A telescopic drive shaft has a ball spline whose nut must be carried on the end of a sliding tube. Heights count from the nut's lower face.

- Nut: 21 mm across, 35 long, with a seat for a 3 x 3 x 10 key at mid-length.
- Spline shaft: 12 mm. It passes through nut and tube.
- Tube below: 18 mm outside, 15 inside, on the same axis.
- A steel ring of 14 mm on the shaft's end travels inside the tube and must be stopped here, with up to 340 N.
- With the tube home, this part lands on a bronze cap 24 mm across with an 18.1 mm bore, whose top is then at -15.
- Torque: 8 N m peak.
- A casting passes 15.5 mm from the shaft's axis; keep 2 mm free.

Light weight counts, since the part swings with the shaft. 200 a year.

Nut above, tube below and a stop between them: that gives a sleeve with a floor. The floor is 3 mm thick with a hole of 12.5 mm. The shaft passes, and the 14 mm ring doesn't. The ring bears on 31 mm², so 340 N presses with 11 MPa.

The upper pocket, 21.04 mm wide, holds 28 of the nut's 35 mm. A slot through the wall takes the key, which carries the torque as 8 / 0.0105 = 760 N. The lower pocket takes 12 mm of the tube with 0.2 mm for glue.

Outside it is 25 mm, so the casting stays 3 mm away; the wall round the nut is 2 mm. The skirt tapers to 24 mm, to match the cap it lands on.

I turn it from 6061-T6 for its low weight, mill the slot and anodise it black.

CAD program (CadQuery, mm):

```python
"""Nut housing. The nut stands on its floor at z = 0, keyed through the wall and bonded; the floor takes the force of the shaft's ring from below and of the nut from above."""

import cadquery as cq

LEAD_IN = 0.5
GLUE_GAP = 0.2  # on the diameter
KEY_LENGTH = 10
MIDDLE_D = 18
GUIDE_D = 24
TUBE_LAP = 12
SPLINE_D = 12
NUT_D = 21
NUT_LENGTH = 35
NUT_KEY = 3
NUT_KEY_DEPTH = 1.8
NUT_HOUSING_D, NUT_SEAT, NUT_FLOOR, NUT_PLAY = 25, 28, 3, 0.04

NUT_KEY_SEAT = cq.Plane(origin=(0, NUT_D / 2 - NUT_KEY_DEPTH, NUT_LENGTH / 2), xDir=(0, 0, 1), normal=(0, 1, 0))
NUT_BORE_R = (NUT_D + NUT_PLAY) / 2
MIDDLE_SEAT_R = (MIDDLE_D + GLUE_GAP) / 2
SKIRT_END = -NUT_FLOOR - TUBE_LAP
NUT_HOUSING_OUTSIDE = [(NUT_HOUSING_D / 2 - LEAD_IN, NUT_SEAT), (NUT_HOUSING_D / 2, NUT_SEAT - LEAD_IN), (NUT_HOUSING_D / 2, -NUT_FLOOR), (GUIDE_D / 2, SKIRT_END)]
NUT_POCKET = [(NUT_BORE_R + 0.3, NUT_SEAT), (NUT_BORE_R, NUT_SEAT - 0.3), (NUT_BORE_R, 0), (SPLINE_D / 2 + 0.25, 0)]
TUBE_POCKET = [(MIDDLE_SEAT_R + 0.3, SKIRT_END), (MIDDLE_SEAT_R, SKIRT_END + 0.3), (MIDDLE_SEAT_R, -NUT_FLOOR), (SPLINE_D / 2 + 0.25, -NUT_FLOOR)]

sleeve = (
    cq.Workplane("XZ")
    .polyline([*NUT_HOUSING_OUTSIDE, *TUBE_POCKET, *NUT_POCKET[::-1]])
    .close()
    .revolve(360, (0, 0, 0), (0, 1, 0))
)
key_slot = (
    cq.Workplane(NUT_KEY_SEAT)
    .slot2D(KEY_LENGTH + NUT_PLAY, NUT_KEY + NUT_PLAY)
    .extrude(NUT_HOUSING_D / 2)
)

result = sleeve.cut(key_slot)
```
